Before a delivery robot turns, small sensors under its cargo box check the space beside box and bins. Hold one such sensor: 40 x 20 x 14 mm, 15 g, with its window on one large face and two M3 threads 26 mm apart in the opposite one. Seen from the lower edge of the box's outer wall, the window's centre belongs 2.5 mm inward and 12 mm down, and it looks outward and 45 degrees up, with a field of 65 degrees in height. The box's floor has its underside 12.7 mm above that edge, with holes for two M3 screws 56 mm inward and 26 mm apart, put in from above. The robot needs three of these, 150 a year.

The sensor weighs next to nothing, so what counts is its angle. A strip of 1.52 mm 5052, 40 mm wide like the sensor, gets a single 45 degree bend: a foot lies against the floor, and the rest slopes down and outward behind the sensor. The bend alone sets the line of sight, and the angle needs no adjusting.

At the stated place the field's upper edge rises at 77.5 degrees and passes the wall's lower edge by about 0.2 mm. The M3 screws have 0.2 mm of play each way in the floor's holes and as much in the slope's, which together could bring the edge about one degree into the view. So push the foot outward and the sensor down the slope before tightening their screws; then the box doesn't block the view. The slope ends level with the sensor's lower edge and supports its whole back.

The floor's screws come from above and nobody can hold a nut in the narrow space below, so the foot has two 4.2 mm holes for M3 clinch nuts. The sensor has its own threads and only needs two 3.4 mm holes. Laser cutting and one bend suit 150 a year, and black powder coating finishes it.

The part in build123d (millimetres):

```python
"""Guard bracket. About the lower edge of the box's wall, with +y outward; its foot lies under the floor."""

import math
from build123d import *

THIN_T = 1.52  # sheet thickness
CLEAR = {3: 3.4, 4: 4.5, 5: 5.5, 6: 6.6, 8: 9}  # clearance holes, ISO 273 medium
CLINCH = {3: (4.2, 6.3, 1.5), 4: (5.4, 7.9, 2), 5: (6.4, 8.7, 2), 6: (8.7, 11, 4)}  # self-clinching nuts: hole, body, height
RAIL_T = 12.7
WATCH = (40, 20, 14)
WATCH_FIX = 13
WATCH_AT = (-2.5, -12)
WATCH_LEAN = 45
WATCH_FOOT, WATCH_FOOT_FIX = 17, -56
SIDES = (-1, 1)
WATCH_WINDOW = Pos(0, *WATCH_AT) * Rot(-WATCH_LEAN, 0, 0)
WATCH_FEET = [(i * WATCH_FIX, WATCH_FOOT_FIX) for i in SIDES]


def bores(places, d, z=0, depth=2000):
    """Upright holes in the part in hand, centred on the height z."""
    with Locations(*[(x, y, z) for x, y in places]):
        Cylinder(d / 2, depth, mode=Mode.SUBTRACT)


def bent_strip(points, t, r):
    """The section of a sheet t thick whose middle follows points, with bends of inside radius r."""
    line = [Vector(p) for p in points]
    ways = [(b - a).normalized() for a, b in zip(line, line[1:])]
    normals = [Vector(-w.Y, w.X) for w in ways]
    mitres = [normals[0], *[(a + b) / (1 + a.dot(b)) for a, b in zip(normals, normals[1:])], normals[-1]]
    left, right = ([p + m * side * t / 2 for p, m in zip(line, mitres)] for side in (1, -1))
    with BuildSketch() as section:
        Polygon(*left, *right[::-1], align=None)
        for k in range(1, len(line) - 1):
            inside, outside = (left, right) if ways[k - 1].cross(ways[k]).Z > 0 else (right, left)
            fillet(section.vertices().sort_by_distance(inside[k])[0], r)
            fillet(section.vertices().sort_by_distance(outside[k])[0], r + t)
    return section.sketch


t, back = THIN_T, WATCH_WINDOW * Pos(0, 0, -WATCH[2] - THIN_T / 2)
tip, top = (back * Pos(0, WATCH[1] / 2, 0)).position, RAIL_T - t / 2
knee = tip.Y - (top - tip.Z) / math.tan(math.radians(WATCH_LEAN))
with BuildPart() as bracket:
    with BuildSketch(Plane.YZ):
        add(bent_strip([(knee - WATCH_FOOT, top), (knee, top), (tip.Y, tip.Z)], t, t))
    extrude(amount=WATCH[0] / 2, both=True)
    bores(WATCH_FEET, CLINCH[3][0])
    with Locations(*[back * Pos(i * WATCH_FIX, 0, 0) for i in SIDES]):
        Cylinder(CLEAR[3] / 2, 2 * t, mode=Mode.SUBTRACT)

result = bracket.part
```
